Four of these close the corners of a quadcopter's waist against rain and dust, which makes 400 a year. Each sits between two plates 29 mm apart, round a 26 mm nose that stands out from a metal block 30 mm wide, whose face is 94 mm from the body's centre; the body's outline has its corner face at 101 mm and its two wide faces at 87 mm, and flat waist panels end 49.3 mm from the middle of each wide face. A bead of non-setting sealant goes into the waist's joints. A hand-turned collar on the nose begins 7.5 mm out from the block's face and must turn freely; otherwise no load acts.

The outline is an irregular wedge with a large bore, and nothing loads it, so sintered PA12 suits. The cover is 28.8 mm high, which leaves 0.1 mm to each plate. Sintering holds only about ±0.3 mm, so a cover can come out 29.1 mm high, or its bore as small as the nose: rub the height down to 28.8 mm and ease the bore until it slips on, before bonding. It follows the body's outline 0.3 mm inside it, so its face stands 6.7 mm from the block and clears the collar by 0.8 mm. It stops 0.2 mm short of the panels, but an end that comes out 0.3 mm too long would stand 0.1 mm in a panel's way: rub such an end back to size too, before bonding. The gaps at plates and panels would let rain in, so the bead of sealant must fill them all.

The 26.3 mm bore slips over the nose with a glue line, and the rest of the back is bonded to the block's face: 30 x 28.8 less the bore leaves about 320 mm². Beyond the block's edges there is nothing to glue to, so two pockets, 7 x 25 mm, take out weight there and leave 2.7 mm of front wall, but 1.8 mm at their outer front edges, where the outline slants back. A groove 0.8 mm high and 0.6 mm deep runs round the outside, 6 mm above the middle, and leaves about 2 mm of the front wall and 1.2 mm at those edges, which is enough for sintered PA12 without load.

CAD program (FreeCAD, mm):

```python
"""Corner cover. The black corner of the band, round a socket's neck; x is outward from the socket's face."""

import math
import FreeCAD as App
import Part
from FreeCAD import Vector

BOND = 0.1  # glue line
BODY_HALF = 87
CORNER_R = 101
CORNER_FILLET = 4
GAP_HALF = 14.5
SOCKET_R = 94
SOCKET_W = 30
LOCK_D = 26
COVER_INSET, COVER_END, COVER_SEAM_Z = 0.3, 49.5, 6

ORIGIN = Vector(0, 0, 0)
X = Vector(1, 0, 0)
Z = Vector(0, 0, 1)


def octagon(inset, z, height):
    """The body's plan: four wide faces and four corner faces. A prism from z up, a corner face towards x."""
    wide = BODY_HALF - inset
    corner = CORNER_R - inset
    body = Part.makeBox(2 * wide, 2 * wide, height, Vector(-wide, -wide, z)).rotated(ORIGIN, Z, 45)
    body = body.common(Part.makeBox(2 * corner, 2 * corner, height, Vector(-corner, -corner, z)))
    upright = [e for e in body.Edges if e.BoundBox.ZLength > height / 2]
    body = body.makeFillet(max(CORNER_FILLET - inset, 1), upright)
    return body.translated(Vector(-SOCKET_R, 0, 0))


bottom = -GAP_HALF + BOND
height = 2 * (GAP_HALF - BOND)

cover = octagon(COVER_INSET, bottom, height)
ends = Part.makeBox(50, 50, height).rotated(ORIGIN, Z, -45)
cover = cover.common(ends.translated(Vector(COVER_END * math.sqrt(2) - SOCKET_R, 0, bottom)))
cover = cover.common(Part.makeBox(20, 80, height, Vector(BOND, -40, bottom)))

seam = octagon(0, COVER_SEAM_Z - 0.4, 0.8).cut(octagon(COVER_INSET + 0.6, COVER_SEAM_Z - 0.4, 0.8))
cover = cover.cut(seam)

pocket_h = 2 * GAP_HALF - 4
for y in (-(SOCKET_W + 7) / 2, (SOCKET_W + 7) / 2):
    pocket = Part.makeBox(4, 7, pocket_h, Vector(0, y - 3.5, -pocket_h / 2))
    pocket = pocket.makeFillet(1.5, [e for e in pocket.Edges if e.BoundBox.XLength > 2])
    cover = cover.cut(pocket)

cover = cover.cut(Part.makeCylinder(LOCK_D / 2 + 1.5 * BOND, 20, Vector(-10, 0, 0), X))

result = cover
Part.show(result)
```
